A lift carriage full of electronics needs a cover for top, front and ends; a separate panel closes the rear. The carriage rides between posts that are 680 mm apart.

Datum is the top front edge of its main plate, at mid-length. The plate is 668 mm long and 12 mm thick. The floor's underside lies 130 mm below, its front edge 67 mm ahead and its rear edge 93 mm behind. Guide shafts of 25 mm rise 308 mm to either side, 30 mm ahead. A steel mount with a 100 × 100 mm flange is bolted to the plate's front afterwards, centred 60 mm down.

An M8 switch stands on top at x 205, 73 mm behind, and a 6 mm sensor lead, whose plug needs a 10 mm hole, enters at x 240, 87 mm behind. A rubber safety edge is stuck round the top. Cooling air must enter from the front. Expect leaning hands and wet cloths; 120 a year.

Only 12 mm is left between the 668 mm plate and the posts, so the walls must be thin. Sheet of 1.5 mm gives a hood 675 mm wide: 2.5 mm from each post outside, and 2 mm from the plate inside.

Top, front and both ends are folded from one blank of 5052-H32, which bends well at a 1.5 mm inside radius. The corners are relieved where folds meet. Rear and underside stay open, so the hood goes on from the front and reaches down over the floor's edge. Two M4 screws enter the main plate from above and two enter the floor's front edge.

The front window is 104 × 104 mm and lets the 100 mm flange through after the hood is on, with 2 mm to spare all round. It is no wider because of leaning hands: the 9.5 mm lip above it has a section modulus of about 37 mm³ and yields at 8 × 195 × 37 / 104 = 555 N in the middle, where a leaning adult can put 300 N. Over a window 390 mm wide the same lip would yield at 150 N. Two ovals of 50 × 94 mm admit the air. The shaft holes are 29 mm, 2 mm clear all round. The whole is powder-coated for wiping.

The model, in FreeCAD:

```python
"""Hood."""

import math
import FreeCAD as App
import Part
from FreeCAD import Vector

SIDES = {1: "left", -1: "right"}
CLEAR = {3: 3.4, 4: 4.5, 5: 5.5, 6: 6.6, 8: 9}
GUIDE_X = 308
GUIDE_Y = 255
FLOOR_Z, FLOOR_T, BOX_HALF, BOX_FRONT, BOX_REAR = 816, 10, 334, 218, 378
BOX_Z, BOX_H = FLOOR_Z + FLOOR_T, 120
PLATE_Y, PLATE_T = 285, 12
GUIDE_CLEAR = 29
HOOD_SCREWS = (-200, 200)
SKIRT_SCREWS = (-120, 120)
HOOD_T, HOOD_GAP, WINDOW, OVAL, OVAL_X, OVAL_Z = 1.5, 2, (104, 104), (50, 94), 284, 887  # the window just passes the mount's flange, so the lip above it bears leaning hands
EDGE_LEAD = (240, 372)
EDGE_HOLE = 10
HOME_AT = (205, 358)
MOUNT_Z = BOX_Z + BOX_H / 2


def block(x, y, z):
    """A box given by its three spans."""
    return Part.makeBox(x[1] - x[0], y[1] - y[0], z[1] - z[0], Vector(x[0], y[0], z[0]))


def flange(start, out, along, t, r, drop):
    """A bend and the wall below it; start is on the top's underside, where the bend begins."""
    centre = start + UP * (t / 2 - r)
    inner, outer = r - t / 2, r + t / 2

    def at(radius, degrees):
        a = math.radians(degrees)
        return centre + out * (radius * math.sin(a)) + UP * (radius * math.cos(a))

    foot_out, foot_in = at(outer, 90), at(inner, 90)
    foot_out.z = foot_in.z = drop
    edges = [
        Part.LineSegment(at(inner, 0), at(outer, 0)).toShape(),
        Part.Arc(at(outer, 0), at(outer, 45), at(outer, 90)).toShape(),
        Part.LineSegment(at(outer, 90), foot_out).toShape(),
        Part.LineSegment(foot_out, foot_in).toShape(),
        Part.LineSegment(foot_in, at(inner, 90)).toShape(),
        Part.Arc(at(inner, 90), at(inner, 45), at(inner, 0)).toShape(),
    ]
    return Part.Face(Part.Wire(edges)).extrude(along)


def slot(x, y, z, width, height, depth):
    """An upright slot centred on (x, z), going to the rear from y."""
    r, h = width / 2, height / 2 - width / 2
    edges = [
        Part.LineSegment(Vector(x + r, y, z - h), Vector(x + r, y, z + h)).toShape(),
        Part.Arc(Vector(x + r, y, z + h), Vector(x, y, z + h + r), Vector(x - r, y, z + h)).toShape(),
        Part.LineSegment(Vector(x - r, y, z + h), Vector(x - r, y, z - h)).toShape(),
        Part.Arc(Vector(x - r, y, z - h), Vector(x, y, z - h - r), Vector(x + r, y, z - h)).toShape(),
    ]
    return Part.Face(Part.Wire(edges)).extrude(Vector(0, depth, 0))


def holes(spots, into, d, depth):
    """Drills from points on a face in the direction 'into'."""
    return [Part.makeCylinder(d / 2, depth, Vector(*p), into) for p in spots]


UP = Vector(0, 0, 1)
AHEAD = Vector(0, -1, 0)


def make_hood():
    """Top, front and two ends folded from one blank; the origin is under the top, at the main plate's front edge, and Y points to the rear."""
    t, r, drop = HOOD_T, 2.25, -BOX_H - FLOOR_T
    x, front, rear = BOX_HALF + HOOD_GAP + t / 2, BOX_FRONT - PLATE_Y - t / 2, BOX_REAR - PLATE_Y + t
    flat_x, flat_y, relief = x - r, front + r, 1.5

    top = block((-flat_x, flat_x), (flat_y, rear), (0, t))
    walls = [flange(Vector(relief - flat_x, flat_y, 0), AHEAD, Vector(2 * (flat_x - relief), 0, 0), t, r, drop)]
    for s in SIDES:
        walls.append(flange(Vector(s * flat_x, flat_y + relief, 0), Vector(s, 0, 0),
                            Vector(0, rear - flat_y - relief, 0), t, r, drop))
    hood = top.multiFuse(walls).removeSplitter()

    face_y = front - t / 2
    w, h = WINDOW
    window_z = MOUNT_Z - BOX_Z - BOX_H
    window = block((-w / 2, w / 2), (face_y, face_y + t), (window_z - h / 2, window_z + h / 2))
    window = window.makeFillet(3, [e for e in window.Edges if e.Length < 2 * t])

    cuts = [window]
    cuts += [slot(s * OVAL_X, face_y, OVAL_Z - BOX_Z - BOX_H, OVAL[0], OVAL[1], t) for s in SIDES]
    cuts += holes([(s, face_y, drop + FLOOR_T / 2) for s in SKIRT_SCREWS], -AHEAD, CLEAR[4], t)
    cuts += holes([(s * GUIDE_X, GUIDE_Y - PLATE_Y, 0) for s in SIDES], UP, GUIDE_CLEAR, t)
    cuts += holes([(s, PLATE_T / 2, 0) for s in HOOD_SCREWS], UP, CLEAR[4], t)
    cuts += holes([(HOME_AT[0], HOME_AT[1] - PLATE_Y, 0)], UP, 8.4, t)
    cuts += holes([(EDGE_LEAD[0], EDGE_LEAD[1] - PLATE_Y, 0)], UP, EDGE_HOLE, t)
    return hood.cut(cuts).removeSplitter()


result = make_hood()
Part.show(result)
```
